Guests take food and parcels out of this compartment; a robot has two, so 4,000 a year. Load 10 kg, spills, daily wiping. It must take a carton 300 x 250 x 250 (w, d, h), and a loose 4 mm partition standing on the centreline that pulls out forward.

Datum: shelf top, x from the wheel axle.
- Side posts: inner faces y ±197, x 45, M5 at z 60 and 160.
- Pads carry the floor at x 205, 40 and -125, tops at z 9, 12 and 15.
- A rubber rim, 6 mm wide and 5 high, is glued on along the floor's open edge and keeps spills in.
- Door arms pass below z 4 and above z 317. Their push rods and pins move under the floor, up to z 9.2, and up to z 12.3 behind x -168. Their hinge pins, 8 mm thick, stand upright at (85, ±202). Ahead of x 140 only a floor may continue, within y ±130, narrowing to ±90 at x 260.
- Behind: door drive from x -180 back, up to z 50; cable runs, 19 mm wide, at (-163, ±165), in grommets 28 mm wide that end at z 2.
- On the rear wall: 60 mm fan (50 mm hole square) at z 162, lamp 80 x 12 at z 208, circuit board with 2.9 mm screws on 100 x 54 at z 92.

Spills and wiping ask for a box without joints, so it is one ABS moulding with 3 mm walls, drawn off forward. One degree of draft takes the inside from 390 mm wide at the mouth to 379 at the back. It also lets the floor follow the stepped pads. The floor so falls toward the mouth, where the rim holds a spill back.

Inside radii are 102 mm at the rear corners, which leaves the cable runs their room, 52 at the ceiling and 12 at the floor. The floor runs on past the mouth as a sill with cut-back corners, where the door arms pass.

Two low ribs with a lead-in guide the partition's foot, and two ceiling beads form a funnel for its top. Under them at least 273 mm of height remains.

Between pads the floor spans 165 mm. Even as one line load across 260 mm, 98 N gives 10 MPa. Flat seats meet the posts. They run forward to x 83, where the wall itself reaches y 197: ended at x 63, just past the posts, they would stand 0.34 mm proud of the wall ahead of them and lock in the mould. The four post holes lie across the draw and are drilled afterwards. The rear wall has fan slots, a lamp opening and four 9 mm bosses for the board.

The part in FreeCAD (millimetres):

```python
"""Liner."""

import math

import FreeCAD as App
import Part
from FreeCAD import Vector

SIDES = (1, -1)  # left, right
FORE = Vector(1, 0, 0)
LEFT = Vector(0, 1, 0)
SKIN = [(-272, 40, 268, 40, 227), (-274, 140, 270, 140, 229), (-274.5, 250, 270, 250, 229.5), (-274.5, 360, 269, 360, 229.5),
        (-274, 480, 267, 480, 229.5), (-273, 600, 264, 600, 229.5), (-271, 700, 259, 700, 229.5), (-268, 780, 253, 775, 229),
        (-261, 855, 244, 838, 228), (-228, 935, 229, 892, 223), (-180, 1005, 210, 934, 213), (-145, 1048, 193, 960, 201),
        (-104, 1072, 179, 975, 189), (-54, 1081, 168, 982.2, 177)]
FULL_FRONT, FULL_REAR = 0.8, 0.73  # 0.55 would be an ellipse, 1 nearly a rectangle
BOARD_EDGE = 5
DOOR_BOARD = (110, 64)
POST = 20
SIDE_POST = (45, 207)
POST_HOLES = (60, 160)
BAY_W, BAY_H, LINER_WALL, LINER_LIFT, LINER_MOUTH_X, LINER_BACK_X, LINER_DRAFT = 390, 300, 3, 10, 140, -177.5, 1
LINER_R = (105, 55, 15)
SILL_W = 260
DIVIDER_T = 4
BEAD = [(-3.8, 8), (11.2, -16), (17, -16), (32, 8)]  # y, z from the ceiling: two such beads form the funnel that the divider's top runs in
DOOR_BOARD_UP, BOARD_BOSS, SPRUE_UP, FAN_UP, FAN_HOLES, LAMP_UP, LAMP = 92, 9, 120, 162, 50, 208, (80, 12)
CLEAR = {3: 3.4, 4: 4.5, 5: 5.5, 6: 6.6}


def around(half):
    """A whole outline from its left half, given from front to rear."""
    return half + [(p[0], -p[1], *p[2:]) for p in half[::-1]]


def grid(x, y, pitches):
    return [(x + a * pitches[0] / 2, y + b * pitches[1] / 2) for a in SIDES for b in SIDES]


def board_holes(size, x=0, y=0):
    return grid(x, y, (size[0] - 2 * BOARD_EDGE, size[1] - 2 * BOARD_EDGE))


def outline(points):
    """A face from corners (x, y) or (x, y, radius)."""
    corners = [Vector(p[0], p[1], 0) for p in points]
    starts, ends, arcs = [], [], []
    for i, corner in enumerate(corners):
        if len(points[i]) == 2:
            starts.append(corner)
            ends.append(corner)
            arcs.append(None)
            continue
        radius = points[i][2]
        back = corners[i - 1] - corner
        back.normalize()
        on = corners[(i + 1) % len(corners)] - corner
        on.normalize()
        half = back.getAngle(on) / 2
        inward = back + on
        inward.normalize()
        start = corner + back * (radius / math.tan(half))
        end = corner + on * (radius / math.tan(half))
        middle = corner + inward * (radius / math.sin(half) - radius)
        starts.append(start)
        ends.append(end)
        arcs.append(Part.Arc(start, middle, end).toShape())
    edges = []
    for i, arc in enumerate(arcs):
        if arc:
            edges.append(arc)
        edges.append(Part.LineSegment(ends[i], starts[(i + 1) % len(starts)]).toShape())
    return Part.Face(Part.Wire(edges))


def cone(at, way, d, length, draft):
    """A drafted peg, as a free-form solid."""
    peg = Part.makeCone(d / 2, d / 2 + length * math.tan(math.radians(draft)), length, at, way)
    return peg.transformGeometry(App.Matrix())


def plan(rear, front, half, inset=0):
    """The robot's rounded plan: four quarters that meet at the nose, the tail and the widest line."""
    mid, reach, half, quarters = (rear + front) / 2, (front - rear) / 2 - inset, half - inset, []
    for end, side, full in ((1, 1, FULL_FRONT), (-1, 1, FULL_REAR), (-1, -1, FULL_REAR), (1, -1, FULL_FRONT)):
        poles = [Vector(mid + end * reach, 0, 0), Vector(mid + end * reach, side * full * half, 0),
                 Vector(mid + end * full * reach, side * half, 0), Vector(mid, side * half, 0)]
        curve = Part.BezierCurve()
        curve.setPoles(poles[::end * side])
        quarters.append(curve.toShape())
    return Part.Wire(quarters)


def cross_holes(points, way, d, reach=6):
    """Holes along a way, reaching as far to each side of their points."""
    return [Part.makeCylinder(d / 2, 2 * reach, p - way * reach, way) for p in points]


def bosses(points, way, screw=4.2, length=60):
    """Drafted bosses for thread-forming screws, from their seats toward the wall."""
    return [cone(p, way, 2 * screw, length, 0.6).cut(cone(p - way, way, round(0.83 * screw, 1), length + 2, -0.55)) for p in points]


def slot(up, length, width):
    """A level slot through the liner's back wall."""
    x, r = LINER_BACK_X, width / 2
    y = length / 2 - r
    edges = [Part.LineSegment(Vector(x, -y, up - r), Vector(x, y, up - r)).toShape(),
             Part.Arc(Vector(x, y, up - r), Vector(x, y + r, up), Vector(x, y, up + r)).toShape(),
             Part.LineSegment(Vector(x, y, up + r), Vector(x, -y, up + r)).toShape(),
             Part.Arc(Vector(x, -y, up + r), Vector(x, -y - r, up), Vector(x, -y, up - r)).toShape()]
    return Part.Face(Part.Wire(edges)).extrude(FORE * LINER_WALL)


def liner_taper(x):
    return (LINER_MOUTH_X - x) * math.tan(math.radians(LINER_DRAFT))


def bay_section(x, more):
    """The bay's upright rectangle at x, larger by more than its nominal size."""
    y, z, up = (BAY_W + more) / 2, (BAY_H + more) / 2, LINER_LIFT + LINER_WALL + BAY_H / 2
    return Part.makePolygon([Vector(x, -y, up - z), Vector(x, y, up - z), Vector(x, y, up + z), Vector(x, -y, up + z), Vector(x, -y, up - z)])


def bead_outline(side, by):
    """A bead's section, grown by a distance, with its lower corners rounded."""
    (y0, top), (y1, bottom), (y2, _), (y3, _) = BEAD
    lean = math.tan(math.atan2(top - bottom, y1 - y0) / 2)
    return outline([(side * (y0 - by / lean), top + by), (side * (y1 - by * lean), bottom - by, 1),
                    (side * (y2 + by * lean), bottom - by, 1), (side * (y3 + by / lean), top + by)])


def bay(inset=0):
    """A liner's outer body, run on past its mouth; z = 0 is the shelf."""
    front = 300
    more = 2 * (LINER_WALL - inset - liner_taper(front))
    length = front - LINER_BACK_X - inset
    less = more - 2 * length * math.tan(math.radians(LINER_DRAFT))
    back = front - length
    body = Part.makeLoft([bay_section(front, more), bay_section(back, less)], True, True)
    uprights = [e for e in body.Edges
                if all(abs(v.X - back) < 0.01 for v in e.Vertexes) and abs(e.CenterOfMass.y) > BAY_W / 4]
    body = body.makeFillet(LINER_R[0] - inset, uprights)
    for face, radius in ((-1, LINER_R[1]), (0, LINER_R[2])):
        level = sorted(body.Faces, key=lambda f: f.CenterOfMass.z)[face]
        body = body.makeFillet(radius - inset, sorted(level.Edges, key=lambda e: e.CenterOfMass.x)[:-1])
    ceiling = App.Placement(Vector(front, 0, LINER_LIFT + LINER_WALL + BAY_H - liner_taper(front)),
                            App.Rotation(Vector(1, 1, 1), 120))
    for s in SIDES:
        bead = bead_outline(s, inset - LINER_WALL)
        bead.Placement = ceiling
        body = body.cut(bead.extrude(Vector(-1, 0, -math.tan(math.radians(LINER_DRAFT))) * length))
    return body


def ahead_of_mouth():
    """The room in front of a liner, round its sill."""
    tongue = outline(around([(270, 76), (180, SILL_W / 2, 40), (0, SILL_W / 2)]))  # the door arms pass its corners on their way in
    front, sides = (face.translated(Vector(0, 0, -40)).extrude(Vector(0, 0, 70))
                    for face in (Part.Face(plan(*SKIN[5][::2], 7)), tongue))
    sill = front.common(sides)
    return Part.makeBox(400 - LINER_MOUTH_X, 600, 440, Vector(LINER_MOUTH_X, -300, -40)).cut(sill)


def bay_floor(up=0):
    """The plane of a liner's floor, which falls toward the mouth by the draft."""
    return App.Placement(Vector(0, 0, LINER_LIFT + LINER_WALL + liner_taper(0) + up), App.Rotation(Vector(0, 1, 0), LINER_DRAFT))


def liner_moulding():
    # flat seats for the side posts; they run forward until the wall reaches their faces, and so leave the mould
    seats = [Part.makeBox(POST + 30, 2, 16, Vector(SIDE_POST[0] + 13 - (POST + 30) / 2, s * (SIDE_POST[1] - POST / 2 - 1) - 1, up - 8))
             for s in SIDES for up in POST_HOLES]
    liner = bay().multiFuse(seats)
    liner = liner.cut(bay(LINER_WALL))
    liner = liner.cut(ahead_of_mouth())
    room = bay(2)
    for s in SIDES:  # ribs that guide the divider's foot, with a lead-in
        y = DIVIDER_T / 2 + 0.3
        rib = [(LINER_BACK_X, y), (LINER_MOUTH_X - 20, y), (LINER_MOUTH_X, y + 1.6), (LINER_MOUTH_X, y + 2.4), (LINER_BACK_X, y + 2.4)]
        foot = outline([(x, s * v) for x, v in rib])
        foot.Placement = bay_floor(-1)
        liner = liner.fuse(foot.extrude(Vector(0, 0, 4)).common(room))
    pegs = bosses([Vector(LINER_BACK_X - BOARD_BOSS, y, z) for y, z in board_holes(DOOR_BOARD, 0, DOOR_BOARD_UP)], FORE, 2.9, BOARD_BOSS)
    pegs.append(cone(Vector(LINER_BACK_X - BOARD_BOSS, 0, SPRUE_UP), FORE, 6.4, BOARD_BOSS, 1))
    liner = liner.multiFuse(pegs).removeSplitter()
    openings = [slot(FAN_UP + 8 * (i - 2.5), 38, 4.5) for i in range(6)]
    openings += [Part.makeCylinder(CLEAR[4] / 2, LINER_WALL, Vector(LINER_BACK_X, y, z), FORE)
                 for y, z in grid(0, FAN_UP, (FAN_HOLES, FAN_HOLES))]  # 60 mm fan
    openings.append(slot(LAMP_UP, LAMP[0] + 0.4, LAMP[1] + 0.4))
    return liner.cut(openings)


liner = liner_moulding()
liner = liner.cut(cross_holes([Vector(SIDE_POST[0], 0, up) for up in POST_HOLES], LEFT, CLEAR[5], BAY_W))

result = liner
Part.show(result)
```
